When a short circuit pulls in the breaker's armature, a striker must carry that movement through the fixed core, free the latch, and then knock the contacts open.

Datum: the core's front face, on its axis, with x toward the contacts. Contacts shut, play taken up:

- Trip lever: pad at x 4.7, from 0.9 mm beside the axis outward. It frees the latch after 0.8 mm of push.
- Contact lever: live copper, 1.5 mm thick, centred on the axis, at x 6.0. It must be hit only after the latch is free.
- Case wall: x 0.2 to 1.5, with a slot 3.3 mm wide and 9 mm long, open at one end so that the striker can be laid in.
- Core: 9.8 mm long, bore 2.4 mm. Its rear 4.3 mm holds a spring with 2.7 mm inside diameter.
- Armature: steel, 12.5 mm long, bore 1.6 mm; at rest its front is at x -13.2. It moves 3.4 mm. The spring pushes it back with 1.3 N, and the striker must stop it there.

No metal may narrow the open contact gap. 500,000 a year.

A metal rod would bridge part of the open gap, so the striker is plastic: PPS with 40% glass, stiff and steady in heat. It is moulded lying, with the tool parted through its axis.

The hammer's face rests at x 3.5. It runs free for 1.2 mm to gain speed, frees the latch after 2 mm and meets the contact lever after 2.5 mm, which leaves 0.9 mm of stroke to drive it. At 4.4 mm diameter the hammer covers the contact lever and reaches 1.3 mm on to the trip lever's pad beside it.

Behind it a 2.9 mm neck fills most of the width of the wall's slot at rest, but only 2.9 mm of its 9 mm length. The neck is wider than the core's bore, so it stops the armature's return.

The 2.2 mm stem slides in the core and passes through the spring. Its shoulder takes the armature's push. A 1.5 mm tenon runs through the armature and is hot-staked to a 2.8 mm dome behind it. At rest the spring loads the tenon with only 1.3 / 1.77 = 0.7 MPa. Stopping the returning armature loads it far more. The spring pushes with 2.0 N when the armature is pulled in, so it gives the armature up to 1.65 x 3.4 = 5.6 mJ. If tenon and stem alone took that up (1330 N/mm together, at 14 GPa), the pull would reach √(2 x 5.6 x 1330) = 122 N, which is 69 MPa in the tenon. Moulded PPS with 40% glass bears more than twice that. The dome would see 122 / (π x 1.5 x 0.6) = 43 MPa in shear; whether the staked material bears this over repeated trips is still to be tested.

The part in CadQuery (millimetres):

```python
"""Striker. Of plastic, so that no metal narrows the open gap; its shoulder takes the armature's blow, and its end is hot-staked behind the armature.
Drawn at rest: Z here is the brief's x, from the same datum."""

import cadquery as cq

PLAY = 0.1
YOKE_T = 1.2
CORE_L = 8
RIM_H = 0.6
STROKE = 3.4
ARMATURE_L = 12.5
ARMATURE_BORE = 1.6
STRIKER_D, STRIKER_L, TENON_D, DOME_D, DOME_H = 2.2, RIM_H + YOKE_T + CORE_L + STROKE, ARMATURE_BORE - PLAY, 2.8, 0.6
NECK_D, NECK_L, HAMMER_D, HAMMER_H = 2.9, 1.8, 4.4, 1.7

part = (
    cq.Workplane("XY")
    .circle(NECK_D / 2).extrude(NECK_L)
    .faces(">Z").workplane().circle(HAMMER_D / 2).extrude(HAMMER_H)
    .faces("<Z").workplane().circle(STRIKER_D / 2).extrude(STRIKER_L)
    .faces("<Z").workplane().circle(TENON_D / 2).extrude(ARMATURE_L)
    .faces("<Z").workplane().circle(DOME_D / 2).extrude(DOME_H)
)

result = part
```
